A heavy extruder is parked on an arm that an operator swings out by hand, and the arm turns on this part. Datum is the flat top of a fixed steel head, which has an M16 thread on the pivot axis. The arm is 30 mm thick. Flanged bushes of 30 mm bore line it from both sides; each flange is 2 mm thick and 42 mm across. The arm's overhanging load gives a tipping moment of 155 N m.

It should swing freely without noticeable rocking, and mustn't lift off. An M16 x 60 cap screw is available from above. Dust is present, movement is rare, and ten are needed a year.

The arm needs a journal, a stop above it and a firm seat below, and one turned piece gives all three. The M16 screw passes through a 17.5 mm hole and clamps it to the head, so the screw itself never acts as the bearing.

The journal is 29.96 mm across for the 30 mm bushes and 34.3 mm long. Arm and flanges take 34 mm, so 0.3 mm of end play remains however hard the screw is tightened. Above it, a collar 48 mm across and 8 mm thick covers the upper flange and keeps the arm down.

It is made of C45. The tipping moment stresses the hollow journal to 155,000 / 2,333 = 66 MPa. To keep its whole seat pressed down it needs about 155 / 0.0049 = 32 kN of clamping, which an M16 screw can give. A 1 mm chamfer leads the journal into the bushes.

The part in CadQuery (millimetres):

```python
"""Stand pivot."""

import cadquery as cq

STAND_ARM = 30
BUSH, BUSH_FLANGE, PIVOT_COLLAR, PIVOT_PLAY = (30, 34, 16), (42, 2), (48, 8), 0.3
PIVOT_LENGTH = STAND_ARM + 2 * BUSH_FLANGE[1] + PIVOT_PLAY
CLEARANCE = {3: 3.4, 4: 4.5, 5: 5.5, 6: 6.6, 8: 9, 10: 11, 12: 13.5, 14: 15.5, 16: 17.5, 18: 20, 20: 22}  # ISO 273 medium


def lathe_outline(*points):
    """Half the section of a turned piece, from diameters and heights."""
    return cq.Workplane("XZ").polyline([(d / 2, z) for d, z in points]).close()


journal, top = BUSH[0] - 0.04, PIVOT_LENGTH + PIVOT_COLLAR[1]
result = lathe_outline(
    (CLEARANCE[16], 0),
    (journal - 2, 0),
    (journal, 1),
    (journal, PIVOT_LENGTH),
    (PIVOT_COLLAR[0], PIVOT_LENGTH),
    (PIVOT_COLLAR[0], top - 1),
    (PIVOT_COLLAR[0] - 2, top),
    (CLEARANCE[16], top),
).revolve(360, (0, 0, 0), (0, 1, 0))
```
